This is the last length of a round-ended pool wall. It carries the site joint and the filter openings.

Angles run from its first end, heights from its foot. It is 1,312 mm high. At 0° it butts flush against a flat 0.5 mm sheet, whose outer face is 1,875 mm from the curve's centre. At 72° it laps outside a 0.5 mm sheet curved to an outer radius of 1,875 mm, which has 32 holes of 6.6 mm in two rows 24 mm apart, taken alternately. The lowest is at 25 mm, on the side nearer 0°; they rise by 30 mm up to 355 mm, then by 45 mm to 1,255 mm.

A skimmer goes at 18°, 1,177 mm up: a 145 mm square mouth, with eight M6 screws at 86 mm pitch around it. An inlet goes at 27°, 897 mm up, 60 mm across. Many owners fit them later, or never.

Ring tension reaches 23 N/mm at the bottom. Outdoors, a soft liner inside. 6,000 a year.

I match the neighbours with 0.5 mm galvanised steel: 23 N/mm makes 46 MPa, and the butt stays flush on both faces. The panel is laser-cut, curved, welded at its first end and painted with the rest of the wall.

The other end has to pass outside a sheet of the same radius. I give the panel a radius 0.75 mm larger, with its centre shifted by the same amount. It starts flush at 0° and has moved out by just over 0.5 mm at 72°, so the lap lies flat without a joggle. It runs on to 73°, which leaves 21 mm from the outer row of holes to the edge.

The openings must be there and not there. Each is a 1 mm slit round the outline, broken by four bridges 3 mm wide, so that the blank stays in until someone pushes it out. The eight skimmer holes are cut from the start.

CAD program (FreeCAD, mm):

```python
"""Short seam panel. Its foot is at z = 0, but heights in the program are taken from the ground, 3.2 mm (SILL) lower."""

import math

import FreeCAD as App
import Part
from FreeCAD import Vector

HEIGHT = 1320
RADIUS = 1875
STEP = 36  # degrees from upright to upright
M6_CLEAR = 6.6
PLATE_T = 2
BASE = PLATE_T  # from the ground to the underside of the rail that the wall stands in
LEDGE_T = 1
DECK = HEIGHT - LEDGE_T
HEAD = DECK - PLATE_T
ANGLE_T = 1.2
RAIL_T = ANGLE_T
CLIP_T = 1.2
WALL_T = 0.5
LINER_T = 0.5
SILL = BASE + RAIL_T
WALL_H = HEAD - CLIP_T - LINER_T - SILL
LAP_ANGLE, LAP_FLARE, SEAM_ROW = 1, 0.75, 12  # the outer end has a radius larger by the flare, so that it passes the inner one
SEAM_SCREWS = [(SEAM_ROW * (-1) ** i, 28 + 30 * i + 15 * max(i - 11, 0)) for i in range(32)]  # closer where the water is deep
SKIMMER, INLET = (STEP / 2, 1180), (3 * STEP / 4, 900)  # degrees from the first end, and height above the ground
SKIMMER_W, SKIMMER_R, INLET_D, SLIT, BRIDGE = 145, 10, 60, 1, 3
SKIMMER_SCREWS = [(86 * i, 86 * j) for i in (-1, 0, 1) for j in (-1, 0, 1) if i or j]
SHORT_SEAM = (2 * STEP + LAP_ANGLE, -1, LAP_FLARE)
REACH = 8 * WALL_T  # of the cutters, to each side of the wall plane


def wall_panel(angle, way, flare):
    """Curves from the y axis toward way * x."""
    section = Part.makePolygon([
        Vector(0, RADIUS - WALL_T, 0),
        Vector(0, RADIUS, 0),
        Vector(0, RADIUS, WALL_H),
        Vector(0, RADIUS - WALL_T, WALL_H),
        Vector(0, RADIUS - WALL_T, 0),
    ])
    return Part.Face(section).revolve(Vector(0, -flare, 0), Vector(0, 0, -way), angle)


def wall_plane(angle, z=0):
    """Touches a panel so many degrees to the left of the y axis, z above the ground."""
    a = math.radians(angle)
    return App.Placement(
        Vector(-RADIUS * math.sin(a), RADIUS * math.cos(a), z - SILL),
        App.Rotation(angle, 0, 90),
    )


def disc(diameter, x=0, y=0):
    return Part.makeCylinder(diameter / 2, 2 * REACH, Vector(x, y, -REACH))


def square(width, x=0, y=0):
    return Part.makeBox(width, width, 2 * REACH, Vector(x - width / 2, y - width / 2, -REACH))


def screw_holes(spots):
    return Part.makeCompound([disc(M6_CLEAR, x, y) for x, y in spots])


def seam_panel(angle, way, flare):
    screws = screw_holes(SEAM_SCREWS)
    screws.Placement = wall_plane(way * (LAP_ANGLE - angle))
    return wall_panel(angle, way, flare).cut(screws)


def rounded_square(width, radius):
    block = square(width)
    corners = [e for e in block.Edges if abs(e.tangentAt(e.FirstParameter).z) > 0.9]
    return block.makeFillet(radius, corners)


def bridges(radius):
    return [square(BRIDGE, x, y) for x, y in ((radius, 0), (0, radius), (-radius, 0), (0, -radius))]


skimmer_core = rounded_square(SKIMMER_W - SLIT, SKIMMER_R - SLIT / 2)
skimmer_slit = rounded_square(SKIMMER_W + SLIT, SKIMMER_R + SLIT / 2).cut(
    [skimmer_core] + bridges(SKIMMER_W / 2)
)
skimmer_slit.Placement = wall_plane(*SKIMMER)

skimmer_screws = screw_holes(SKIMMER_SCREWS)
skimmer_screws.Placement = wall_plane(*SKIMMER)

inlet_slit = disc(INLET_D + SLIT).cut([disc(INLET_D - SLIT)] + bridges(INLET_D / 2))
inlet_slit.Placement = wall_plane(*INLET)

result = (
    seam_panel(*SHORT_SEAM)
    .cut(skimmer_slit)
    .cut(skimmer_screws)
    .cut(inlet_slit)
)
Part.show(result)
```
